Background: a pool-floor robot is steered by a small free-running wheel under each end, held in a fork.

Requirements, measured from the wheel's axis:
- It turns on a stainless pin, Ø4 mm. The axis is 16 mm above the floor when the robot stands level.
- The fork's cheeks are 23.8 mm apart at the axis.
- The pin floats, and can rise by 6.5 mm; the fork's bridge is 23.5 mm above the axis in the level position.
- Travel is 18 to 24 m/min, under water, with sand about. No grease.
- In use it carries a few newtons. Set down on one end on a terrace, the loaded robot may put 38 N on it.
- It must not mark a vinyl liner.
- 100,000 a year.

Water is the only lubricant, so I mould the wheel in acetal and let it run directly on the stainless pin. Averaged over the hub, 38 N gives 38 / (4 × 22.8) = 0.4 MPa, which leaves room for the higher pressure in the middle of the tapered bore.

The axis height fixes the radius at 16 mm. With the pin fully up, 1 mm is left under the fork's bridge. The tread is 22 mm wide, with its edges chamfered. For draft it falls away by 0.2 mm from the middle to each side, so a few newtons rest on a narrow band in the middle, which widens only as far as the liner gives. The mould parts on that band, so no flash may be left standing there to mark the liner.

The hub is 22.8 mm long, slightly wider than the tread, so the hub normally meets the fork before the tread does. It has 1 mm of play between the cheeks.

The bore is Ø4.24 mm in the middle and opens toward both ends. That is draft for two core pins, and sand can wash out.

A 2.5 mm web joins hub and rim in the middle plane, where the mould parts. Both sides are open, which keeps all walls thin.

The part in CadQuery (millimetres):

```python
"""Guide wheel."""

from math import radians, tan
import cadquery as cq

DRAFT = 1
GUIDE_R, GUIDE_W = 16, 22
GUIDE_PIN = (4, 32)


def lean(height, draft=DRAFT):
    return abs(height) * tan(radians(draft))


half, bore, hub, rim, web = GUIDE_W / 2, GUIDE_PIN[0] / 2 + 0.12, 4.6, GUIDE_R - 2.6, 1.25
slope = lean(half + 1)
side = [
    (bore + slope / 2, half + 0.4),
    (hub - slope, half + 0.4),
    (hub, web),
    (rim, web),
    (rim + slope, half),
    (GUIDE_R - 1.2, half),
    (GUIDE_R - slope, half - 1.2),
]

result = (
    cq.Workplane("XZ")
    .polyline([(r, -z) for r, z in side] + [(GUIDE_R, 0)] + side[::-1] + [(bore, 0)])
    .close()
    .revolve(360, (0, 0, 0), (0, 1, 0))
)
```
